This housing for a small air gripper, 3,000 a year, may fill 50 x 30 x 55 mm and sees 0.7 MPa of dry filtered air (proof 1.05). From the centre of its base, a 20 mm piston (packing 20.4 free, its groove always between heights 9.2 and 17.3) works on the axis up to a stop at 25, its 9.94 rod passing a 10 x 13 x 2 lip seal into a space for two fingers, 11.92 wide, on 4 mm pins at x ±15, height 39.5, whose arms sweep 6.3 below the pins; a plug with a 20.6 O-ring and a 21 mm circlip shuts the base, its inner face at 6.8. It takes M5 screws in the base at (17.5, -8) and (-17.5, 8), in the back at x ±15, height 25, and in the left side at y ±8, height 17.5, two M5 ports with 9 mm gaskets on the right, and a switch track in each narrow side, 5.2 wide, 10 deep, necked to 4.

The necked tracks run straight up from the base, so an extruded 6063-T6 section gives them without undercut milling, and 3,000 a year carries the die. Each piece is sawn to 50 mm, machined and hard anodised, which gives the rod and fingers a hard face to run on.

At 45 x 26 mm, 2.5 mm of wall stays between bore and track, 2.1 mm at the lower duct's undercut and 1.5 mm at the circlip's groove. The finger slot is 12 mm wide with its floor at 32.5, so the arms clear it by 0.7 mm. The 7.5 mm wall below it holds the rod seal's groove between two guide lands.

The mouth is 21 mm wide and a 20° cone leads into the bore, so both seals enter without meeting an edge. The lower duct opens in a 20.8 mm undercut for the same reason. The ports sit at y 7.5, height 7.5, and y -7.5, height 24. Swapped over, they would cut into a base hole and a back hole. An M3 thread in the back cheek locks each pivot pin.

The part in CadQuery (millimetres):

```python
"""Body."""

import math
import cadquery as cq

PITCH = {3: 0.5, 4: 0.7, 5: 0.8}
RUN_OUT = 2  # pitches of plain hole under a blind thread
DRILL_ANGLE = 140
SINK = 0.2  # countersink beyond a thread's major diameter
LEAD_ANGLE = 30  # lead-in that a seal passes
LEAD_IN = 0.3  # chamfer at the mouths of the bore, the rod guide and the pivot holes
BODY_W, BODY_T, BODY_H = 45, 26, 50
BODY_R = 1
TOP_CHAMFER, BASE_CHAMFER = 0.4, 0.3  # round the cheeks, round the base
SLOT_W = 12
SLOT_Z = 32.5  # floor of the finger slot
TRACK_W, TRACK_DEPTH, TRACK_R = 5.2, 10, 1  # track for a sensor switch, one in each narrow side
RIB_X, RIB_GAP, RIB_TOP, RIB_FOOT, RIB_R = 17.8, 4, 0.8, 2.8, 0.4  # ribs that keep the switch in its track
PIVOT_X, PIVOT_Z = 15, 39.5
PIVOT_D = 4
BORE_D = 20
BORE_END_Z = 25
SEAT_D = 21  # centring recess of the base; the cap's seal (20.6) and the piston's (20.4) pass it and its groove untouched
CLIP_Z = 1.5
CLIP_GROOVE_D = 22
CLIP_GROOVE_W = 1.1
MOUTH_ANGLE = 20  # cone from the circlip's groove into the bore: it leads both seals in and stops the cap
RELIEF_D, RELIEF_W = 20.8, 1.8  # undercut with coned flanks, in which the lower duct opens clear of the piston's seal
GUIDE_D = 10  # rod guide
GLAND_Z, GLAND_D, GLAND_W = 27.6, 13, 2.5  # groove to JIS B 2406 P10, for a mini-Y rod packing
MOUNT = 5
BASE_HOLE_X, BASE_HOLE_Y = 17.5, 8
BASE_HOLE_DEPTH = 10
BACK_HOLE_X, BACK_HOLE_Z = 15, 25
BACK_HOLE_DEPTH = 7
SIDE_HOLE_Y, SIDE_HOLE_Z, SIDE_HOLE_DEPTH = 8, 17.5, 8  # in the left side
PORT, PORT_DEPTH = 5, 5  # M5 x 0.8 air ports to ISO 16030; the gasket seals on the right side itself, flat for 9 round each
PORT_Y, OPEN_PORT_Z, CLOSE_PORT_Z = 7.5, 7.5, 24
DUCT_D, DUCT_END_X = 1.5, 5.5  # drilling from each port into the bore
LOCK = 3
LOCK_Y = (BODY_T + SLOT_W) / 4  # middle of the back cheek
LOCK_DEPTH = 7
MOUTH_Z = CLIP_Z + CLIP_GROOVE_W
PIVOTS = [(side * PIVOT_X, PIVOT_Z) for side in (-1, 1)]  # x, z
BASE_HOLES = [(side * BASE_HOLE_X, -side * BASE_HOLE_Y) for side in (-1, 1)]  # x, y
BACK_HOLES = [(side * BACK_HOLE_X, BACK_HOLE_Z) for side in (-1, 1)]  # x, z
SIDE_HOLES = [(side * SIDE_HOLE_Y, SIDE_HOLE_Z) for side in (-1, 1)]  # y, z
PORTS = [(PORT_Y, OPEN_PORT_Z), (-PORT_Y, CLOSE_PORT_Z)]  # y, z


def drill_point(d):
    return d / 2 / math.tan(math.radians(DRILL_ANGLE / 2))


def lead_length(step, angle=LEAD_ANGLE):
    """Length of a seal's lead-in that rises by step."""
    return step / math.tan(math.radians(angle))


def turned(*outline):
    """A solid of revolution about Z from its half section (radius, z)."""
    return cq.Workplane("XZ").polyline(outline).close().revolve(360, (0, 0), (0, 1))


def tapped_hole(size, depth):
    """A blind, countersunk thread over its tap drill, along -Z from the face."""
    r, core = size / 2, size - PITCH[size]
    drilled = depth + RUN_OUT * PITCH[size]
    return turned((0, 0), (r + SINK, 0), (r, -SINK), (r, -depth), (core / 2, -depth), (core / 2, -drilled), (0, -drilled - drill_point(core)))


def through_hole(d, length, sink):
    """A hole along Z, centred on the origin and chamfered at both mouths."""
    r, end = d / 2, length / 2
    return turned((0, -end), (r + sink, -end), (r, sink - end), (r, end - sink), (r + sink, end), (0, end))


def placed(tool, normal, points):
    """Copies of a tool, one at each point, with its Z along normal."""
    return cq.Workplane().newObject([tool.val().moved(cq.Location(cq.Plane(p, normal=normal))) for p in points])


def body_blank():
    """The extruded section, with a ribbed sensor track in each narrow side."""
    floor = BODY_W / 2 - TRACK_DEPTH
    wall = [(floor, TRACK_W / 2), (RIB_X - RIB_FOOT / 2, TRACK_W / 2), (RIB_X - RIB_TOP / 2, RIB_GAP / 2),
            (RIB_X + RIB_TOP / 2, RIB_GAP / 2), (RIB_X + RIB_FOOT / 2, TRACK_W / 2), (BODY_W / 2, TRACK_W / 2)]
    track = cq.Workplane().polyline([(x, -y) for x, y in wall] + wall[::-1]).close().extrude(BODY_H)
    return (
        cq.Workplane()
        .box(BODY_W, BODY_T, BODY_H, centered=(True, True, False))
        .edges("|Z").fillet(BODY_R)
        .cut(track)
        .cut(track.rotate((0, 0, 0), (0, 0, 1), 180))
        .edges("|Z").filter(lambda e: abs(e.Center().y) < TRACK_W and abs(e.Center().x) > floor + TRACK_R).fillet(RIB_R)
        .edges("|Z").filter(lambda e: abs(e.Center().y) < TRACK_W and abs(e.Center().x) < floor + TRACK_R / 2).fillet(TRACK_R)
    )


def bore_outline():
    """(radius, z) from the base up: recess, cone, the cap seal's land, the lower duct's undercut, and the piston's track."""
    seat, relief, bore = SEAT_D / 2, RELIEF_D / 2, BORE_D / 2
    low, high, flank = OPEN_PORT_Z - RELIEF_W / 2, OPEN_PORT_Z + RELIEF_W / 2, lead_length(relief - bore)
    return [(seat + LEAD_IN, 0), (seat, LEAD_IN), (seat, MOUTH_Z), (bore, MOUTH_Z + lead_length(seat - bore, MOUTH_ANGLE)),
            (bore, low - flank), (relief, low), (relief, high), (bore, high + flank), (bore, BORE_END_Z)]


body = body_blank()

# finger slot, and the broken edges of cheeks and base
slot = cq.Workplane(origin=(0, 0, SLOT_Z)).box(BODY_W, SLOT_W, BODY_H - SLOT_Z, centered=(True, True, False))
body = (
    body.cut(slot)
    .edges("|Z").filter(lambda e: abs(abs(e.Center().y) - SLOT_W / 2) < 1e-4).chamfer(TOP_CHAMFER)
    .edges(">Z").chamfer(TOP_CHAMFER)
    .edges("<Z").filter(lambda e: abs(e.Center().y) > TRACK_W).chamfer(BASE_CHAMFER)
)

# cylinder bore and rod guide, with the grooves for the circlip and the rod's packing
guide = GUIDE_D / 2
body = body.cut(turned((0, 0), *bore_outline(), (guide + LEAD_IN, BORE_END_Z), (guide, BORE_END_Z + LEAD_IN), (guide, SLOT_Z - LEAD_IN),
                       (guide + LEAD_IN, SLOT_Z), (0, SLOT_Z)))
for z, d, width in ((CLIP_Z, CLIP_GROOVE_D, CLIP_GROOVE_W), (GLAND_Z, GLAND_D, GLAND_W)):
    body = body.cut(cq.Workplane(origin=(0, 0, z)).circle(d / 2).extrude(width))

# pivot holes through both cheeks, and a set screw's thread into each
body = body.cut(placed(through_hole(PIVOT_D, BODY_T, LEAD_IN), (0, 1, 0), [(x, 0, z) for x, z in PIVOTS]))
for side in (-1, 1):
    body = body.cut(placed(tapped_hole(LOCK, LOCK_DEPTH), (side, 0, 0), [(side * BODY_W / 2, LOCK_Y, PIVOT_Z)]))

# mounting holes in the base, the back and the left side
body = (
    body.cut(placed(tapped_hole(MOUNT, BASE_HOLE_DEPTH), (0, 0, -1), [(x, y, 0) for x, y in BASE_HOLES]))
    .cut(placed(tapped_hole(MOUNT, BACK_HOLE_DEPTH), (0, 1, 0), [(x, BODY_T / 2, z) for x, z in BACK_HOLES]))
    .cut(placed(tapped_hole(MOUNT, SIDE_HOLE_DEPTH), (-1, 0, 0), [(-BODY_W / 2, y, z) for y, z in SIDE_HOLES]))
)

# air ports, and the duct into each end of the bore
ducts = cq.Workplane("YZ", origin=(DUCT_END_X, 0, 0)).pushPoints(PORTS).circle(DUCT_D / 2).extrude(BODY_W / 2 - DUCT_END_X)
body = body.cut(placed(tapped_hole(PORT, PORT_DEPTH), (1, 0, 0), [(BODY_W / 2, y, z) for y, z in PORTS])).cut(ducts)

result = body
```
